A vacuum cylinder stands on a base plate, on top of a lifting beam, and this part ends the cylinder at the bottom. Take the cylinder's axis as datum, with x along the beam. Above sits the barrel, 310 mm outside and 286 mm inside. Below is the base, with a spigot 285.8 mm across and 3 mm high, and an O-ring between 294 and 302.4 mm. The base has twelve 9 mm holes on a 350 mm circle, at ±26°, ±45° and ±75° from both x directions, and four 11 mm holes at x ±172, y ±32 mm. Bolts through those four hang the beam and its load, up to 14 kN in all, from this part. The joint must hold 0.7 bar of vacuum. The lathe swings 420 mm; 80 are made yearly.

The part is a ring of S355, 12 mm thick, laser-cut and welded to the barrel. Steel plate welds airtight and needs no pattern.

Its bore is 286 mm, the barrel's own, and leaves the base's spigot 0.1 mm a side. That fit can't survive welding, so face and bore are finished with the barrel in one chucking. A 0.5 mm chamfer leads the spigot in.

The outside is 380 mm, which the lathe can swing and which leaves about 10 mm of metal beyond the bolt holes. The holes repeat the base's pattern. Their centres are 20 mm outside the barrel wall, so bolt heads clear the weld. The O-ring bears on the plain face between bore and holes, where nothing breaks the surface.

The part in FreeCAD (millimetres):

```python
"""Lower flange."""

from math import cos, radians, sin

import FreeCAD as App
import Part
from FreeCAD import Vector

CLEAR = {2: 2.4, 3: 3.4, 4: 4.5, 5: 5.5, 6: 6.6, 8: 9, 10: 11}
FLANGE_D = 380
BOLT_R = 175
LOW_FLANGE_T = 12
LEAD_IN = 0.5
LOW_BARREL_D = 310
BARREL_T = 12
BASE_ANGLES = [turn + side * a for turn in (0, 180) for side in (1, -1) for a in (26, 45, 75)]
CLAMP_X = 172
CLAMP_Y = 32
LOW_BORE = LOW_BARREL_D - 2 * BARREL_T


def ring(outside, inside, height):
    return Part.makeCylinder(outside / 2, height).cut(Part.makeCylinder(inside / 2, height))


def polar(radius, angles):
    return [(radius * cos(radians(a)), radius * sin(radians(a))) for a in angles]


def corners(x, y, middle=0):
    return [(a * x, middle + b * y) for a in (-1, 1) for b in (-1, 1)]


def holes(part, spots, diameter, z, depth):
    """Holes along +z from the height z."""
    return part.cut([Part.makeCylinder(diameter / 2, depth, Vector(x, y, z)) for x, y in spots])


def edges_at(part, radius, z):
    return [e for e in part.Edges if isinstance(e.Curve, Part.Circle) and abs(e.Curve.Radius - radius) < 0.01 and abs(e.Curve.Center.z - z) < 0.01]


BASE_BOLTS = polar(BOLT_R, BASE_ANGLES)
CLAMP_BOLTS = corners(CLAMP_X, CLAMP_Y)

flange = ring(FLANGE_D, LOW_BORE, LOW_FLANGE_T)
flange = flange.makeChamfer(LEAD_IN, edges_at(flange, LOW_BORE / 2, 0))
flange = holes(flange, BASE_BOLTS, CLEAR[8], 0, LOW_FLANGE_T)
flange = holes(flange, CLAMP_BOLTS, CLEAR[10], 0, LOW_FLANGE_T)

result = flange
Part.show(result)
```
